A carriage must be halted by hard contact just as its end comes level with the end of its beam.

- Datum: the beam's end at bench level, on the rear face of its web.
- Fixing points: two M3 screws through the web, 5 and 25 mm in from the end, 17 mm up. They must hold the piece without play.
- Above: the rail's taped underside at 42.8 mm. Below: a flange whose top is at 6 mm.
- What it meets: a carriage plate between 36.7 and 42.7 mm up, whose inner edge runs 2 mm behind the web. The plate's leading end has a notch, 10 mm deep along the travel and 6 mm wide from that inner edge.
- Load: a hand pushes the carriage against it with 150 N, toward the beam's end.
- Indoors. 20 a year.

Contact has to happen inside the notch, 10 mm before the beam's end, and everything else must pass below the carriage plate. So the piece is a low foot with a horn at the end: 6 mm plywood, cut by laser, with drilled 3.1 mm holes for the screws.

The horn is 10 mm long and reaches 42 mm up, 0.8 below the taped rail. Its shoulder lies at 35 mm, which leaves 1.7 mm under the carriage plate. From there the foot's edge slopes down to its far end.

The plate touches a patch 4 mm wide and 5.3 high, so 150 N presses with 7 MPa. At the shoulder the bending stress is 150 x 4.4/(6 x 10²/6) = 7 MPa.

The push acts 22 mm above the screws. With these 20 mm apart, each takes about 170 N up or down and 75 N along, or 10 MPa on the hole's wall.

CAD program (CadQuery, mm):

```python
"""Stop. Lies behind the web on two M3 screws; the notch in the carriage plate runs against its horn.

The origin is at the beam's end, 24.5 above the bench and 6 behind the web. X runs along the travel
toward that end, Y up and Z toward the web, which the face at z = 6 touches.
"""

import cadquery as cq

PLY = 6
M3_CLOSE = 3.1
BEAM_LENGTH = 400
WEB_HEIGHT = 37
PITCH = 20
TAB = 10
ROW_GAP = 15
BEAM_HEIGHT = WEB_HEIGHT + 2 * PLY
AXIS_Z = BEAM_HEIGHT / 2
BAYS = BEAM_LENGTH // PITCH
TABS_Y = [(k + 1) * PITCH - TAB / 2 for k in range(BAYS)]
TAIL_HEIGHT = 30
IDLER_PLATE_START = 370
IDLER_PLATE_HOLES_Y = TABS_Y[-2:]
STOP_HORN, STOP_TOP, STOP_SHOULDER = 10, 42, 35  # the stop behind the web: its horn's length, and heights above the bench

start, bottom, shoulder, top = IDLER_PLATE_START - BEAM_LENGTH, -TAIL_HEIGHT / 2, STOP_SHOULDER - AXIS_Z, STOP_TOP - AXIS_Z
stop = (
    cq.Workplane("XY")
    .polyline([(start, bottom), (0, bottom), (0, top), (-STOP_HORN, top), (-STOP_HORN, shoulder), (start, 0)])
    .close()
    .pushPoints([(y - BEAM_LENGTH, -ROW_GAP / 2) for y in IDLER_PLATE_HOLES_Y])
    .circle(M3_CLOSE / 2)
    .extrude(PLY)
)

result = stop
```
